A motion platform's welded steel table, 1000 mm square, needs two members that carry its load across to the rim, 120 a year for indoor use. Each lies 225 mm from the table's centre line between rim faces 940 mm apart, with its top flush under a 3 mm deck and its underside level with the rim's, 50 mm lower. A 300 kg cockpit stands on four feet centred over the two members, 225 mm either side of mid-length; each foot's M16 bolts pass through the deck 50 mm to either side of the member's centre line, and their nuts must be reachable from below. Shorter cross members meet its sides at mid-length, and on one of the two also 360 mm either side of it, where the leg joints' plates sit underneath.

Each foot brings about 750 N. Taking the rim as plain supports, the feet stand 245 mm from the ends, so the bending moment is 750 × 0.245 = 184 N m.

Rectangular S235 tube, 50 × 30 mm with 2 mm walls, has a section modulus of about 3800 mm³. The stress is then 48 MPa, about a fifth of yield, which leaves room for the table's acceleration. The sag at mid-length is about 0.9 mm, without counting any help from the deck.

The tube stands on edge because the 50 mm height is already there between deck and underside. Its 30 mm width leaves 35 mm from its side to each bolt's centre, enough for an M16 nut and a socket.

Both ends are sawn square at 940 mm to butt against the rim for welding. There are no holes, so the saw is the only machine it needs.

CAD program (build123d, mm):

```python
"""Table rib."""

from build123d import *

SQUARE = 1000                                    # the table's outside, square
TUBE_W, TUBE_WALL, TUBE_R = 30, 2, 4
RIM_H = 50
INSIDE = SQUARE - 2 * TUBE_W
CUT = Mode.SUBTRACT
height = RIM_H
length = INSIDE
mitred = False
wall = TUBE_WALL

with BuildPart() as piece:
    with BuildSketch(Plane.YZ):
        RectangleRounded(TUBE_W, height, TUBE_R)
        RectangleRounded(TUBE_W - 2 * wall, height - 2 * wall, TUBE_R - wall, mode=CUT)
    extrude(amount=length / 2, both=True)
    if mitred:
        with BuildSketch():
            Trapezoid(length + TUBE_W, 2 * TUBE_W, 45)
        extrude(amount=height, both=True, mode=Mode.INTERSECT)

result = piece.part
```
